This part closes the 90 mm opening at the pole of a clear, thrown camera ball of 90 mm radius. Owners open it by hand after backing out one screw. It should continue the sphere. Datum: ball centre, z up the pole.

- Shell: bore of radius 45 above a ledge at z = 73.3 to 75.5. The ledge's bore has radius 41.3, with four notches 11.4 mm wide to radius 44.2, at 57° + 90°. Stops allow 25° of turn, back to 32° + 90°.
- Two sprung nubs, 2.6 mm across, stand at radius 41.8, at 98° and 278°.
- An ear at heading 0 fills z = 72 to 75.5 from radius 29 outwards, 9 mm wide there and 15 mm at the ledge. It has a 3.4 mm hole at radius 33.5.

A skid twists the closed part with 6 N m. Within 25 mm of the pole, leave everything below z = 79 free for the moving core. Yearly need: 10,000.

A bayonet fit suits the notched ledge, so I mould a polycarbonate cap with a flange, a skirt of radius 41 and four lugs reaching radius 44. The lugs run 0.25 mm under the ledge. Each needs a small slide in the mould.

Grooves in the skirt catch the nubs both locked and open. The skirt is cut away over 49°, so the ear passes during the whole turn.

Detents light enough for fingers can't hold 6 N m. An M3 × 8 screw in a 4 mm insert therefore drops into the ear's hole and takes 6 / 0.0335 = 180 N. Its head sits in a pocket below the surface. The insert's grip in its 9 mm boss should be proved in a twist test.

Two 13 mm finger dimples, 40 mm apart and about 4 mm deep, give the hand its lever. The plastic under them stays 2 mm thick and ends at z = 81.5, clear of the core.

The model, in build123d:

```python
"""Lid. Headings here are its own: locked in the ball, it stands turned by +32 degrees about z."""

import math
from build123d import *

ON_FLOOR = (Align.CENTER, Align.CENTER, Align.MIN)
DRAFT = 1
BALL_R = 90
WALL = 2.5
ROOM_R = BALL_R - WALL
ROOT_R = ROOM_R + 1  # ribs and bosses are rooted this far out, inside the wall
LID_R, LID_PLAY = 45, 0.2
LEDGE_TOP = 75.5
LEDGE_THICK = 2.2
LEDGE_UNDER = LEDGE_TOP - LEDGE_THICK
SKIRT_R, SKIRT_WALL, SKIRT_END = 41, 1.8, 71
LUGS, LUG_WIDTH, LUG_REACH, LUG_PLAY, LUG_LEAD = 4, 11, 44, 0.25, 0.5
LID_HOME, LID_TWIST = 32, 25
ARMS = 2
ARM_START = 90
NUB_ANGLE, NUB_D, NUB_BITE, NUB_PLAY = 8, 2.6, 0.5, 0.1
NUB_R = SKIRT_R - NUB_BITE + NUB_D / 2
DIMPLE_D, DIMPLE_SPAN, DIMPLE_FLOOR, DIMPLE_WALL = 13, 40, 83.5, 2
BOLT_R = 33.5
BOLT_SEAT = 79.8
BOLT_POCKET = 6.2
BOLT_BOSS_D = 9
INSERT_D = 4
INSERT_LENGTH = 4
EAR_ARC = 24


def polar(radius, angle):
    return radius * math.cos(math.radians(angle)), radius * math.sin(math.radians(angle))


def leg(hypotenuse, other):
    return math.sqrt(hypotenuse**2 - other**2)


def slope(angle):
    return math.tan(math.radians(angle))


def peg(diameter, start, end, draft):
    """A round along z that has its diameter at start and grows by the draft toward end."""
    return ring((0, start), (diameter / 2, start), (diameter / 2 + abs(end - start) * slope(draft), end), (0, end))


def dome(outer, inner=0):
    """Half a ball above z = 0, hollow if it has an inner radius."""
    with BuildPart() as part:
        with BuildSketch(Plane.XZ):
            Circle(outer)
            if inner:
                Circle(inner, mode=Mode.SUBTRACT)
            Rectangle(outer, outer, align=Align.MIN, mode=Mode.INTERSECT)
        revolve(axis=Axis.Z)
    return part.part


def ring(*corners):
    """The body of revolution about z of an outline of (radius, z) corners."""
    with BuildPart() as part:
        with BuildSketch(Plane.XZ):
            Polygon(*corners, align=None)
        revolve(axis=Axis.Z)
    return part.part


def dimple_pockets():
    with BuildPart() as part:
        add(peg(DIMPLE_D, DIMPLE_FLOOR, BALL_R + 1, 3 * DRAFT))
        fillet(part.edges().group_by(Axis.Z)[0], DIMPLE_WALL)
    return [Pos(side * DIMPLE_SPAN / 2, 0) * part.part for side in (1, -1)]


def bolt_pocket():
    """Sinks the screw's head under the lid's face, and takes its insert."""
    with BuildPart() as part:
        with PolarLocations(BOLT_R, 1, -LID_HOME):
            add(peg(BOLT_POCKET, BOLT_SEAT, BALL_R, DRAFT))
            add(peg(INSERT_D, BOLT_SEAT - INSERT_LENGTH, BOLT_SEAT, 0))
    return part.part


edge, inside = LID_R - LID_PLAY, SKIRT_R - SKIRT_WALL
lean = (LEDGE_TOP - SKIRT_END) * slope(DRAFT)
lug_top, half = LEDGE_UNDER - LUG_PLAY, LUG_WIDTH / 2
with BuildPart() as boss:
    add(peg(DIMPLE_D + 2 * DIMPLE_WALL, DIMPLE_FLOOR - DIMPLE_WALL, BALL_R, 3 * DRAFT))
    fillet(boss.edges().group_by(Axis.Z)[0], 2 * DIMPLE_WALL)
with BuildPart() as part:
    with BuildSketch(Plane.XZ):
        with BuildLine():
            crown = RadiusArc((0, BALL_R), (edge, leg(BALL_R, edge)), BALL_R)
            under = RadiusArc((0, ROOM_R), (inside - 2 * lean, leg(ROOM_R, inside - 2 * lean)), ROOM_R)
            Polyline(crown @ 1, (edge, LEDGE_TOP), (SKIRT_R, LEDGE_TOP), (SKIRT_R - lean, SKIRT_END + LUG_LEAD), (SKIRT_R - lean - LUG_LEAD, SKIRT_END), (inside, SKIRT_END), under @ 1)
            Line(under @ 0, crown @ 0)
        make_face()
    revolve(axis=Axis.Z)
    add([Pos(side * DIMPLE_SPAN / 2, 0) * boss.part & dome(ROOT_R) for side in (1, -1)])
    add(dimple_pockets(), mode=Mode.SUBTRACT)
    add(Pos(*polar(BOLT_R, -LID_HOME)) * peg(BOLT_BOSS_D, BOLT_SEAT - INSERT_LENGTH, BALL_R, DRAFT) & dome(ROOT_R))
    add(bolt_pocket(), mode=Mode.SUBTRACT)
    # The skirt is open where the ear passes
    with BuildSketch(Plane.XY.offset(SKIRT_END)):
        Polygon((0, 0), polar(BALL_R, -LID_HOME - LID_TWIST - EAR_ARC / 2), polar(BALL_R, EAR_ARC / 2 - LID_HOME), align=None)
    extrude(amount=LEDGE_TOP - SKIRT_END, mode=Mode.SUBTRACT)
    for k in range(LUGS):
        with BuildSketch(Plane.YZ.rotated((0, 0, 360 / LUGS * k)).offset(inside + 0.3)):
            Polygon((-half, SKIRT_END), (half, SKIRT_END), (half, lug_top - LUG_LEAD), (half - 2 * LUG_LEAD, lug_top), (2 * LUG_LEAD - half, lug_top), (-half, lug_top - LUG_LEAD), align=None)
        extrude(amount=LUG_REACH - inside - 0.3)
    # Detent grooves: locked, and open
    for angle in (NUB_ANGLE - LID_HOME, NUB_ANGLE - LID_HOME - LID_TWIST):
        with Locations((0, 0, SKIRT_END)), PolarLocations(NUB_R, ARMS, ARM_START + angle):
            Cylinder(NUB_D / 2 + NUB_PLAY, LEDGE_TOP - SKIRT_END, align=ON_FLOOR, mode=Mode.SUBTRACT)

result = part.part
```
